- Holds an upright control board under an instrument's deck and keeps liquid that drips from the deck off its upper edge.
- Datum: the part's rear plane, and the board's centre.
- Board: 200 x 76 mm, its back 6 mm in front of the plane. Six M3 fixing points at -95, 0 and 95 mm along, 33 mm above and below centre.
- Deck: its underside is 53 mm above the board's centre. Two M3 threads, 57 mm either side of centre and 10.5 mm in front of the plane.
- Behind: moving lift forks come within 7.5 mm of the plane.
- Load: the board's weight, and the push of plugging in its connectors.
- 400 a year, with no money for tooling.

One folded sheet can do both jobs. I cut it by laser from 1.5 mm 5052, which bends without cracking at a radius equal to its thickness, and fold it once. No tool has to be made.

The upright face is 204 mm long and ends 40 mm below centre, so it stands 2 mm beyond the board at both ends and below. That backs the board fully and guards it from the moving forks.

The top flange is 16 mm deep. It lies flat against the deck, takes the two screws, and reaches over the board's upper edge, so drips land on metal first.

Six 4.2 mm holes take clinched standoffs 6 mm long. With 1.5 mm of that in the sheet, 4.5 mm of air is left behind the board for solder joints. Six supports keep the board from bowing when plugs are pushed in. The sheet stays uncoated.

The model, in build123d:

```python
"""Board shield."""

from build123d import *

DECK_T = 8
SHEET = 1.5
BOARD_L = 200
BOARD_H = 76
BOARD_Z = -61
SHIELD_Y = 49
SHIELD_SCREWS = [(-57, 59.5), (57, 59.5)]
BOARD_SCREWS = [(x, y) for x in (-95, 0, 95) for y in (-33, 33)]
CUT = Mode.SUBTRACT
Y = Vector(0, 1, 0)
Z = Vector(0, 0, 1)


def outline(*corners, mode=Mode.ADD):
    """A polygon in the open sketch; a corner's third number is its radius."""
    anticlockwise = sum(a[0] * b[1] - a[1] * b[0] for a, b in zip(corners, corners[1:] + corners[:1])) > 0
    face = Face(Wire.make_polygon([c[:2] for c in corners[::1 if anticlockwise else -1]]))
    for x, y, r in (c for c in corners if c[2:] and c[2]):
        face = face.fillet_2d(r, [face.vertices().sort_by_distance((x, y, 0))[0]])
    add(face, mode=mode)


def folded(t, *path):
    """The section of a sheet that lies left of a square-cornered path, bent at a radius of one thickness."""
    left = [(Vector(b) - Vector(a)).normalized().rotate(Axis.Z, 90) * t for a, b in zip(path, path[1:])]
    near, far = [], []
    for (x, y), a, b in zip(path, [Vector()] + left, left + [Vector()]):
        radii = {1: (2 * t, t), 0: (0, 0), -1: (t, 2 * t)}[round(a.cross(b).Z / t ** 2)]
        near.append((x, y, radii[0]))
        far.append((x + (a + b).X, y + (a + b).Y, radii[1]))
    outline(*near, *far[::-1])


def spots(points, way):
    """Places whose -z points along the way that a drill or screw goes in."""
    return [Location(Plane(p, z_dir=-way)) for p in points]


def disc(d, z0, z1, mode=Mode.ADD):
    with Locations((0, 0, (z0 + z1) / 2)):
        Cylinder(d / 2, abs(z1 - z0), mode=mode)


def holes(points, way, d, depth, counterbore=None, sink=0):
    with Locations(*spots(points, way)):
        disc(d, -depth, 0, CUT)
        if counterbore:
            disc(counterbore[0], -counterbore[1], 0, CUT)
        if sink:
            Cone(d / 2, sink / 2, (sink - d) / 2, align=(Align.CENTER, Align.CENTER, Align.MAX), mode=CUT)


with BuildPart() as shield:
    with BuildSketch(Plane.YZ):
        folded(SHEET, (16, -DECK_T - BOARD_Z), (0, -DECK_T - BOARD_Z), (0, -BOARD_H / 2 - 2))
    extrude(amount=BOARD_L / 2 + 2, both=True)
    holes([(x, 0, z) for x, z in BOARD_SCREWS], Y, 4.2, SHEET)
    holes([(x, y - SHIELD_Y, -DECK_T - BOARD_Z) for x, y in SHIELD_SCREWS], -Z, 3.6, SHEET)

result = shield.part
```
